Design the rear shell of a hand-held robot pendant with a 12-inch touch screen. Datum: middle of the lower edge, on the seam with the front shell. The front's rim is 300 mm wide and 231 mm high, with its upper corners sloped off from height 211 at the sides to the top edge 72 mm from the middle. Its corners are rounded to 17 mm at the bottom, 20 mm at the foot of each slope and 70 mm at its head. Its screw posts end at the seam, 126 mm to each side at heights 9 and 197, and take 2.9 mm tapping screws.

Behind the seam, the screen's electronics, 30 to 85 mm to the right as one faces the screen and at heights 110 to 170, reach 14 mm and the stop button, at height 205 and 18 mm to the left, reaches 18 mm, plus wires. The lead enters at the bottom middle through an M16 gland whose nut is 22 mm over its corners. Two M4 hanging studs sit 50 mm to each side at height 170, carrying under 2 kg together.

Operators hold it by its sides for long spells. Total depth behind the seam: 50 mm at most. 300 a year.

Hands want thin edges, while the gland and wiring want depth. So the shell is a tray only 12 mm deep with a 190 mm wide hump in the middle that goes back to 40 mm. That leaves 55 mm of shallow grip on each side. The hump's lower wall has room for the 16.5 mm gland hole, 24.5 mm behind the seam.

It is injection moulded in PC-ABS, which is tough enough for a tool that gets knocked about. The wall is 2.5 mm and the sides have 2° of draft. The root of the hump is rounded, since a sharp inner corner would start cracks.

Four hollow posts meet the front's posts at the seam, so the screws clamp post to post and do not bend the shell. The gate sits over a pocket 0.6 mm deep in the lower rim, where its stub cannot hold the seam open. The gland's hole lies across the mould's opening direction, so it is drilled afterwards and the mould needs no slide.

CAD program (build123d, mm):

```python
"""Pendant back."""

from dataclasses import dataclass
from functools import cache
from math import acos, radians, sin, tan
from build123d import *

PITCH = {2.5: 0.45, 3: 0.5, 4: 0.7, 5: 0.8, 6: 1, 8: 1.25}
TAP_DRILL = {2.5: 2.05, 3: 2.5, 4: 3.3, 5: 4.2, 6: 5, 8: 6.8}
PENDANT_OUTLINE = [(-150, 0, 17), (150, 0, 17), (150, 211, 20), (72, 231, 70), (-72, 231, 70), (-150, 211, 20)]
PENDANT_HUMP = [(-95, 7, 14), (95, 7, 14), (95, 216, 14), (66, 224, 30), (-66, 224, 30), (-95, 216, 14)]
PENDANT_BACK = 12
PENDANT_DEPTH = 40
PENDANT_WALL = 2.5
PENDANT_DRAFT = 2
GATE_POCKET, GATE_HEIGHT = (14, 1, 0.6), 1.8  # the pocket: along the rim, into the wall, deep
PENDANT_SCREWS, PENDANT_STUDS, LEAD_Z = ((-126, 9), (126, 9), (-126, 197), (126, 197)), ((-50, 170), (50, 170)), -24.5
UP, DOWN = (0, 0, 1), (0, 0, -1)


def at(frame, *point):
    return [round(v, 3) for v in (frame * Pos(*point or (0, 0, 0))).position]


def way(frame, *direction):
    return [round(v, 6) for v in (frame * Pos(*direction or UP)).position - frame.position]


def corners(points, closed=True):
    """For each point (x, y) or (x, y, radius): the point itself, or the start, middle and end of the arc that rounds it."""
    out = []
    for k, p in enumerate(points):
        here = Vector(p[0], p[1])
        if len(p) < 3 or not p[2] or not closed and k in (0, len(points) - 1):
            out.append((here,))
            continue
        a, b = ((Vector(*q[:2]) - here).normalized() for q in (points[k - 1], points[(k + 1) % len(points)]))
        half = acos(a.dot(b)) / 2
        out.append((here + a * p[2] / tan(half), here + (a + b).normalized() * (p[2] / sin(half) - p[2]), here + b * p[2] / tan(half)))
    return out


def outline(points, plane=Plane.XY):
    """A sketch through points, rounded where a point has a radius."""
    turns = corners(points)
    with BuildSketch(plane) as sketch:
        with BuildLine():
            for before, turn in zip(turns[-1:] + turns, turns):
                if (turn[0] - before[-1]).length > 1e-6:
                    Line(before[-1], turn[0])
                if len(turn) == 3:
                    ThreePointArc(*turn)
        make_face()
    return sketch.sketch


def inset(points, by):
    """The anticlockwise outline moved inward, its radii changed to suit."""
    out = []
    for k, p in enumerate(points):
        here = Vector(p[0], p[1])
        a, b = (here - Vector(*points[k - 1][:2])).normalized(), (Vector(*points[(k + 1) % len(points)][:2]) - here).normalized()
        moved = here + Vector(-a.Y - b.Y, a.X + b.X) * (by / (1 + a.dot(b)))
        out.append((moved.X, moved.Y, p[2] - by * (1 if a.cross(b).Z > 0 else -1) if len(p) > 2 and p[2] else 0))
    return out


def oblong(x0, x1, y0, y1, radius=0):
    return [(x0, y0, radius), (x1, y0, radius), (x1, y1, radius), (x0, y1, radius)]


def revolved(profile, mode=Mode.ADD, at=Location()):
    """Revolves a profile of (radius, z) about z."""
    revolve(outline(profile, Plane(at * Plane.XZ.location)), Axis.Z.located(at), mode=mode)


def prism(points, start, end, plane=Plane.XY, mode=Mode.ADD):
    extrude(outline(points, plane.offset(start)), end - start, dir=plane.z_dir, mode=mode)


def drafted(points, start, end, angle, plane=Plane.XY, mode=Mode.ADD):
    """A prism that narrows from start to end by the draft angle."""
    loft([outline(points, plane.offset(start)), outline(inset(points, abs(end - start) * tan(radians(angle))), plane.offset(end))], ruled=True, mode=mode)


def block(x0, x1, y0, y1, z0, z1, radius=0, mode=Mode.ADD):
    prism(oblong(x0, x1, y0, y1, radius), z0, z1, mode=mode)


def turned(profile, holes=()):
    with BuildPart() as piece:
        revolved(profile)
        drilled(holes)
    return piece.part


@dataclass(frozen=True)
class Drilling:
    """A hole from a point on a face. tap: length of thread, d being its size; sink: countersink across; seat: counterbore across and deep; fine: a fine pitch."""
    at: tuple
    along: tuple
    d: float
    depth: float
    tap: float = 0
    sink: float = 0
    seat: tuple = ()
    ream: bool = False
    blind: bool = False
    fine: float = 0

    pitch = property(lambda h: h.fine or PITCH[h.d])


@cache
def drill_shape(d, depth, tap, sink, seat, blind):
    core = TAP_DRILL[d] / 2 if tap and blind else d / 2
    top = seat[0] if seat else d
    mouth = ([(sink / 2, 0), (top / 2, (sink - top) / 2)] if sink else [(top / 2, 0)]) + ([(top / 2, seat[1]), (d / 2, seat[1])] if seat else [])
    return turned([(0, 0), *mouth, *([(d / 2, tap), (core, tap)] if tap and blind else []), (core, depth), (0, depth + blind * core * tan(radians(31)))])


def drilled(holes):
    if holes:
        add([Plane(h.at, z_dir=h.along).location * drill_shape(h.d, h.depth, h.tap, h.sink, h.seat, h.blind) for h in holes], mode=Mode.SUBTRACT)


LEAD_FRAME = Pos(0, PENDANT_HUMP[0][1] - LEAD_Z * tan(radians(PENDANT_DRAFT)), LEAD_Z) * Rot(90 + PENDANT_DRAFT, 0, 0)


def tray(points, depth, edge, under):
    """A drafted body from z = 0 to depth with a rounded edge, so far under its outside."""
    with BuildPart() as body:
        drafted(inset(points, under), 0, depth - under if depth > 0 else depth + under, PENDANT_DRAFT)
        fillet(body.faces().sort_by(Axis.Z)[-1 if depth > 0 else 0].edges(), edge - under)
    return body.part


def pendant_back_skin(under):
    with BuildPart() as skin:
        add([tray(PENDANT_OUTLINE, -PENDANT_BACK, 4, under), tray(PENDANT_HUMP, -PENDANT_DEPTH, 4, under)])
        ledge = skin.faces().filter_by(Axis.Z).sort_by(Axis.Z)[1]
        fillet(ledge.inner_wires()[0].edges(), PENDANT_WALL / 2 + under)
    return skin.part


def gate_pocket(side, outward=1):
    """In the rim of a shell, at its lower edge: it keeps the gate's vestige off the other shell"""
    width, reach, depth = GATE_POCKET
    with BuildPart() as pocket:
        drafted(oblong(-width / 2, width / 2, -outward, reach), 0, side * depth, 5)
    return pocket.part


def gate_land(side):
    """The flat over the pocket, to which the gate is trimmed"""
    width, reach, depth = GATE_POCKET
    block(1 - width / 2, width / 2 - 1, 0, reach, *sorted((0, side * (depth + GATE_HEIGHT + 0.2))))
    add(gate_pocket(side), mode=Mode.SUBTRACT)


def pendant_lead_hole():
    return Drilling(tuple(at(LEAD_FRAME, 0, 0, 0.1)), tuple(way(LEAD_FRAME, *DOWN)), 16.5, PENDANT_WALL + 1)


def pendant_back_moulding():
    inside = PENDANT_WALL - PENDANT_BACK
    with BuildPart() as piece:
        add(pendant_back_skin(0))
        add(pendant_back_skin(PENDANT_WALL), mode=Mode.SUBTRACT)
        gate_land(-1)
        for x, y in PENDANT_SCREWS:
            revolved([(1.8, 0), (3.4, 0), (3.55, inside - 0.5), (1.7, inside - 0.5), (1.7, inside)], at=Pos(x, y))
        drilled([Drilling((x, y, -PENDANT_BACK), UP, 3.4, PENDANT_WALL) for x, y in PENDANT_SCREWS] + [Drilling((x, y, -PENDANT_DEPTH), UP, 4.3, PENDANT_WALL) for x, y in PENDANT_STUDS])
    return piece.part


with BuildPart() as piece:
    add(pendant_back_moulding())
    drilled([pendant_lead_hole()])

result = piece.part
```
